A robot's battery, 70 mm wide, 18 mm deep and 35 mm high, 82 g, with rounded edges, must slide in from the right, leads last, and stay put any way up, yet come out by hand. Count from the sheet floor, under the middle of the pack's front face. Motors stand 4.5 mm ahead; 26 mm behind is the inner face of a rear wall 63 mm wide, with a 1.2 mm inside bend at its foot and 3.4 mm screw holes 5 and 25 mm to the left, 6.6 mm up. A circuit board lies 47.6 mm up. The sheet ears that carry it have their undersides 42.6 mm up, 11 to 23 mm to either side, and reach 1.5 mm behind the pack's front face. Beyond the pack's right end a plug hangs down to 32.6 mm; it is pulled before the pack moves. 300 a year.

At 300 a year a mould does not pay, so the cradle is printed in ABS, standing on its floor. The lips over the pack lean at 45° and need no supports.

The pack slides along a channel with 0.4 mm play on each side to an end stop. The stop is only about 14 mm wide and high, so a finger can push the pack back out.

A sprung arm, 2 mm thick and 30 mm high, stays lower than the hanging plug. Its hook catches 3 mm of the pack's right end. Bending it aside takes 3 x 2,000 x 20 x 3 / 36³ = 8 N and strains the root by 0.7 %, which ABS stands. The print's layers run along the arm, so bending does not pull them apart. A thumb tab lies beyond the end of the rear wall, in reach.

Two ribs bear on the rear wall, chamfered to clear its bend, with 2.2 mm pilot holes for tapping screws.

The model, in FreeCAD:

```python
"""Battery cradle. From the chassis's floor, under the middle of the pack's front face.

The pack slides in from the right, leads last, and bends the catch aside with about 8 N, until it meets the end stop and the hook falls in behind it.
To take it out, a thumb draws the tab rearward and a finger pushes the pack's left end."""

import math
import FreeCAD as App
import Part
from FreeCAD import Vector

SHEET_T = 1.2
BEND_R = 1.2
CHASSIS_Z = 1.2
FLOOR_TOP = CHASSIS_Z + SHEET_T
WALL_Y = 52.7
WALL_W = 63
BATTERY, BATTERY_Y = (70, 18, 35), 25.5
CRADLE_T, CRADLE_PLAY, CRADLE_LIP, CRADLE_LEAD_IN, END_STOP = 2, 0.4, 3.4, 1, (14, 14)
CATCH_H = 30
CATCH_SLIT = 1
CATCH_ROOT_R = 3
HOOK = 3
HOOK_LAND = 1.5
HOOK_ANGLE = 30
THUMB_TAB = 4
CRADLE_SCREW_XS, CRADLE_SCREW_Z, CRADLE_RIB, CRADLE_PILOT = (5, 25), 9, (8, 11), (2.2, 6)


def about(middle, width):
    return middle - width / 2, middle + width / 2


def block(x, y, z):
    """A box between three pairs of limits."""
    return Part.makeBox(x[1] - x[0], y[1] - y[0], z[1] - z[0], Vector(x[0], y[0], z[0]))


def polygon(points):
    """A flat face with the given corners."""
    return Part.Face(Part.makePolygon(points + points[:1]))


def edges_at(shape, x=None, y=None, z=None):
    """The edges whose middles have the given coordinates."""
    return [e for e in shape.Edges
            if all(want is None or abs(have - want) < 1e-4 for have, want in zip(e.CenterOfMass, (x, y, z)))]


def cradle_wall_sketch(x, face, inward):
    """A wall seen from the left; its lip leans over the pack at 45 degrees."""
    eave, outside, tip = CRADLE_T + BATTERY[2] - CRADLE_PLAY, face - inward * CRADLE_T, face + inward * CRADLE_LIP
    top = eave + CRADLE_LIP + CRADLE_T / 2
    points = [(outside, 0), (face, 0), (face, eave), (tip, eave + CRADLE_LIP), (tip, top), (outside, top)][::inward]
    return polygon([Vector(x, y, z) for y, z in points])


def cradle_catch_sketch(end, back):
    """Seen from above: the arm, and the hook with its ramp and thumb tab."""
    crest, ramp = BATTERY[1] - HOOK, (HOOK + CRADLE_PLAY) / math.tan(math.radians(HOOK_ANGLE))
    foot = -end - HOOK_LAND - ramp
    points = [(0, back), (0, back + CRADLE_T), (foot - THUMB_TAB, back + CRADLE_T), (foot - THUMB_TAB, back), (foot, back),
              (-end - HOOK_LAND, crest), (-end, crest), (-end, back)]
    return polygon([Vector(x, y, 0) for x, y in points])


end, front, back = BATTERY[0] / 2 + CRADLE_PLAY, -CRADLE_PLAY, BATTERY[1] + CRADLE_PLAY
wall, (rib_w, rib_h), (pilot_d, pilot_l) = WALL_Y - SHEET_T - BATTERY_Y, CRADLE_RIB, CRADLE_PILOT

floor = block((-end, WALL_W / 2), (front, BATTERY[1] - HOOK - CATCH_SLIT), (0, CRADLE_T))
floor = floor.makeChamfer(CRADLE_LEAD_IN, edges_at(floor, x=-end, z=CRADLE_T))

front_wall = cradle_wall_sketch(-end, front, 1).extrude(Vector(2 * end + CRADLE_T, 0, 0))
lead_in = polygon([Vector(-end, front, CRADLE_T), Vector(-end, front - CRADLE_LEAD_IN, CRADLE_T),
                   Vector(2 * CRADLE_LEAD_IN - end, front, CRADLE_T)])
front_wall = front_wall.cut(lead_in.extrude(Vector(0, 0, BATTERY[2] - CRADLE_PLAY)))

cradle = floor.multiFuse([
    block((0, WALL_W / 2), (front, back), (0, CRADLE_T)),
    block((0, end), (front, END_STOP[0]), (0, CRADLE_T)),
    block((end, end + CRADLE_T), (front, END_STOP[0]), (0, END_STOP[1])),
    front_wall,
    cradle_wall_sketch(0, back, -1).extrude(Vector(WALL_W / 2, 0, 0)),
    cradle_catch_sketch(end, back).extrude(Vector(0, 0, CATCH_H)),
]).removeSplitter()
cradle = cradle.makeFillet(CATCH_ROOT_R, edges_at(cradle, 0, back + CRADLE_T / 2, CATCH_H))

# two ribs bear on the rear wall, clear of its bend, and take the screws
ribs = [block(about(x, rib_w), (back, wall), (0, rib_h)) for x in CRADLE_SCREW_XS]
cradle = cradle.multiFuse(ribs).removeSplitter()
cradle = cradle.makeChamfer(BEND_R, edges_at(cradle, y=wall, z=0))
for x in CRADLE_SCREW_XS:
    cradle = cradle.cut(Part.makeCylinder(pilot_d / 2, pilot_l, Vector(x, wall, CRADLE_SCREW_Z - FLOOR_TOP), Vector(0, -1, 0)))

result = cradle
Part.show(result)
```
